A small radial fan gives a floor robot its suction. This part closes the open side of the impeller, so that air does not spill over the blades. Heights z are above the floor; air enters from below.

- Impeller: ABS, 60 mm diameter, 17,000 rpm. Its nine blades end at z 41.7 and are about 0.9 mm thick there. Each follows an arc through radii 15.6, 22 and 29.1 mm at 2, 25 and 43 degrees.
- The part must stay on the blades for good and keep them in place.
- Fan casing: floor from z 38 to 40, with a round inlet 31.1 mm across. It stands still, and little air may leak back between it and this part.
- Fine dust that has passed the filter.
- Life 1,100 hours; low noise, so good balance.
- Needed: 100,000 a year.

The impeller is ABS, so the shroud is too: the two can then be welded ultrasonically, with no screws or glue to upset the balance.

It is a disc 60 mm across and 1.4 mm thick, from z 40.6 to 42, which leaves 0.6 mm above the casing's floor. At 53 m/s rim speed the hoop stress is about 1,050 x 53² = 3 MPa, little for ABS.

Nine grooves, about 1.2 mm wide (1.8 mm measured along the circumference, as the blades lean about 50 degrees from the radius), take the blade ends with about 0.1 mm a side and set their spacing. At the bottom of each, a ridge 0.3 mm high touches the blade and melts in the weld. Some 0.8 mm of disc remains beneath.

A neck reaches down through the casing's inlet to z 38. It leaves a gap of about 0.4 mm over a length of 2 mm, which throttles the leak. Its bore is 28 mm, with a bevel of about 0.6 mm where the air turns outward to the blades.

CAD program (CadQuery, mm):

```python
"""Impeller shroud."""

import math
import cadquery as cq

LEFT, RIGHT = -1, 1
DRAFT = 1  # degrees, on the walls of the grooves
RIDGE = 0.3  # height of the ridges that melt in an ultrasonic weld; they are drawn unmelted
FAN_Z = 38
SCROLL_H = 12
IMPELLER_R = 30
EYE_R = 14
BLADES = 9
SCROLL_Z = (FAN_Z + 2, FAN_Z + 2 + SCROLL_H)


def polar(r, angle):
    return r * math.cos(math.radians(angle)), r * math.sin(math.radians(angle))


BLADE_Z, BLADE_LINE = (SCROLL_Z[0] + 2, SCROLL_Z[1] - 2.8), ((EYE_R + 1.6, 2), (22, 25), (IMPELLER_R - 0.9, 43))
SHROUD_T, BLADE_SUNK = 1.4, 0.3


def blade(z0, z1, half=0.9, draft=DRAFT):
    """Swept back against the clockwise turn."""
    right, left = (
        [polar(r, sweep + side * math.degrees(half / r)) for r, sweep in BLADE_LINE]
        for side in (LEFT, RIGHT)
    )
    return (
        cq.Workplane("XY", origin=(0, 0, z0))
        .moveTo(*right[0])
        .threePointArc(right[1], right[2])
        .lineTo(*left[2])
        .threePointArc(left[1], left[0])
        .close()
        .extrude(z1 - z0, taper=draft)
    )


top = BLADE_Z[0]
shroud = (
    cq.Workplane("XZ")
    .polyline([
        (EYE_R, FAN_Z),
        (EYE_R + 1.1, FAN_Z),
        (EYE_R + 1.2, top - SHROUD_T),
        (IMPELLER_R, top - SHROUD_T),
        (IMPELLER_R, top),
        (EYE_R + 0.6, top),
        (EYE_R + 0.05, top - 0.6),
    ])
    .close()
    .revolve(360, (0, 0, 0), (0, 1, 0))
)

# grooves that locate the blades, each with a ridge for welding
groove = blade(top, top - BLADE_SUNK - RIDGE)
ridge = blade(top - BLADE_SUNK - RIDGE, top - BLADE_SUNK, 0.5, 30)
for k in range(BLADES):
    angle = 360 * k / BLADES
    shroud = shroud.cut(groove.rotate((0, 0, 0), (0, 0, 1), angle))
    shroud = shroud.union(ridge.rotate((0, 0, 0), (0, 0, 1), angle))

result = shroud
```
